This one holds the position sensors under the front of a rail cart. It goes on the vertical inner face of a 20 mm steel wheel cheek.

Distances are from that face, from the rail top, and along the track from the middle switch. Three M30 inductive switches point down, 70 mm from the face and 105 mm apart along the track; their nuts are 36 mm across flats. A tag reader, 80 x 80 mm, hangs 170 mm from the face in line with the middle switch. Its 16 mm plug points up, and two M5 screws hold it, 64 mm apart along the track. Its mounting face must be 70 mm above the rail.

A bearing housing starts 143 mm behind the middle switch, and the end plate is 189 mm ahead. The cheek's face ends 114 mm behind that switch. Its lower edge is at 50 mm, and rises ahead of the switch to 100 near the end plate. The devices weigh about 1 kg; expect jolts at rail joints. 60 a year.

All four devices can hang from one level shelf, so their spacing comes from a single laser-cut blank and doesn't depend on fitting. One bend turns up a 60 mm leg, which is welded to the cheek. S235 is enough.

The shelf is 230 mm deep and 270 long. It reaches 135 mm behind the middle switch, 8 short of the bearing housing. The leg covers heights 70 to 130, so it backs onto the cheek but for the last 20 mm at the rear and a sliver where the lower edge rises.

Sheet 5 mm thick gives the reader's M5 screws about six turns of thread without nuts, and keeps the sag near 0.1 mm under the devices and its own 2.9 kg. The switch holes are 30.5 mm, and each switch is set for height with a nut above and below. An 18 mm hole passes the reader's plug. It is painted along with the frame.

CAD program (build123d, mm):

```python
"""Sensor bracket.

x counts from the cheek's face, y along the track from the middle switch, and z up from the shelf's underside, which is 70 above the rail top.
"""

from build123d import *

TRACK = 1200  # rail centres
SIDES = (-1, 1)
BEAM_W = 120
CHEEK_T = 20
SENSOR_W = 230
SENSOR_LEG = 60
SENSOR_L = 270
SENSOR_T = 5
SENSOR_X = TRACK / 2 - BEAM_W / 2 - CHEEK_T
PROXIMITY_X, PROXIMITY_PITCH, PROXIMITY_HOLE, READER_X, READER_SCREWS, READER_PLUG = 450, 105, 30.5, 350, 64, 16
SENSOR_TAPS = [(SENSOR_X - READER_X, s * READER_SCREWS / 2, 5) for s in SIDES]


def folded(points, thickness, plane):
    """The section of bent sheet about its middle line, with an inside radius of one thickness."""
    with BuildSketch() as sketch:
        with BuildLine():
            FilletPolyline(*points, radius=1.5 * thickness)
        trace(line_width=thickness)
    return plane * sketch.sketch


SENSOR_HOLES = ([((SENSOR_X - PROXIMITY_X, k * PROXIMITY_PITCH), PROXIMITY_HOLE) for k in (-1, 0, 1)] + [((SENSOR_X - READER_X, 0), READER_PLUG + 2)])

t = SENSOR_T
with BuildPart() as bracket:
    extrude(folded([(t / 2, SENSOR_LEG), (t / 2, t / 2), (SENSOR_W, t / 2)], t, Plane.XZ), SENSOR_L / 2, both=True)
    for point, d in SENSOR_HOLES + [(p[:2], p[2]) for p in SENSOR_TAPS]:
        with Locations(point):
            Hole(d / 2)

result = bracket.part
```
